This plate carries the front bearings of a small gear train in a damper actuator. Take the output shaft's axis as datum, x right, y down.

Flanged bushes press in from behind: 13 mm at (0, 0), 8 mm at (25.98, -15), 6 mm at (39.89, -0.08), and a spare 6 mm one at (-10, -24.5). A fixed 3 mm axle presses in at (25.47, 14.34). The gears need these centres held without adjustment. The shaft bush sees up to 253 N sideways.

The casing offers a flat pocket reaching from x -23.7 to 60 and y ±30.7, with M3 threads at (0, ±20) and (42, ±23) and a 3 mm hole for one dowel at (17, 24). Its floor is cut away round each bush flange, and right across between the axle and the 8 mm and 6 mm gear bushes, to 8 mm beyond their centres. Screws enter from the front. We make 30,000 a year.

Everything here is a hole in a flat part, so I stamp it from 2.5 mm galvanised steel DX51D, 81 x 60 mm. Punched holes alone wouldn't hold the gear centres. The bush, axle and dowel holes are reamed together in one jig.

The bush seats are reamed to nominal size for bushes made 0.03 mm over. The axle and dowel holes are 2.97 mm, so their 3 mm pins press in. At 253 N the shaft bush bears on its seat with 253 / (13 x 2.5) = 8 MPa.

One dowel fixes the plate's place but not its angle. The four screw holes are countersunk at 90 degrees, so the heads centre themselves and hold the angle too. A 6 mm half-sheared pip stands 0.6 mm from the back.

The model, in CadQuery:

```python
"""Front plate."""

from math import cos, radians, sin
import cadquery as cq


def polar(radius, angle, centre=(0, 0)):
    return centre[0] + radius * cos(radians(angle)), centre[1] + radius * sin(radians(angle))


AXIS = (0, 0)
SHEET = 2.5
PLATE_X, PLATE_Y, PLATE_R = (-23, 58), (-30, 30), 2
PLATE_SCREWS, SINK_D = [(0, -20), (0, 20), (42, -23), (42, 23)], 6.72
PLATE_DOWEL, SPARE_BUSH = (17, 24), (-10, -24.5)  # the spare bush carries nothing in this gear train
PIP, PIP_D, PIP_H = (26, -1), 6, 0.6
DOWEL_D, M3_CLEAR = 3, 3.4
SHAFT_BUSH, LARGE_BUSH, SMALL_BUSH = (10.02, 13, 16, 6.5), (4, 8, 10, SHEET), (3, 6, 8, SHEET)
TIGHT = 0.03
STAGES = [(0.5, 10, 46), (0.6, 15, 53), (0.6, 13, 55), (1, 10, 50)]
SPAN = [module * (pinion + wheel) / 2 for module, pinion, wheel in STAGES]
THIRD = polar(SPAN[3], -30)
SECOND = polar(SPAN[2], 47, THIRD)
FIRST = polar(SPAN[1], 135, SECOND)

BEARING_HOLES = [(AXIS, SHAFT_BUSH[1]), (THIRD, LARGE_BUSH[1]), (SECOND, SMALL_BUSH[1])]
PLATE_REAMED = BEARING_HOLES + [(SPARE_BUSH, SMALL_BUSH[1]), (FIRST, DOWEL_D - TIGHT), (PLATE_DOWEL, DOWEL_D - TIGHT)]

plate = (
    cq.Workplane("XY")
    .moveTo(sum(PLATE_X) / 2, sum(PLATE_Y) / 2)
    .rect(PLATE_X[1] - PLATE_X[0], PLATE_Y[1] - PLATE_Y[0])
    .extrude(SHEET)
    .edges("|Z")
    .fillet(PLATE_R)
)
for place, diameter in PLATE_REAMED:
    plate = plate.faces(">Z").workplane(origin=(0, 0, 0)).moveTo(*place).hole(diameter)
plate = (
    plate.faces("<Z")
    .workplane(origin=(0, 0, 0))
    .pushPoints(PLATE_SCREWS)
    .cskHole(M3_CLEAR, SINK_D, 90)
)
# half-sheared pip
pip = cq.Workplane("XY").moveTo(*PIP).circle(PIP_D / 2).extrude(PIP_H)
plate = plate.union(pip.translate((0, 0, SHEET))).cut(pip)

result = plate
```
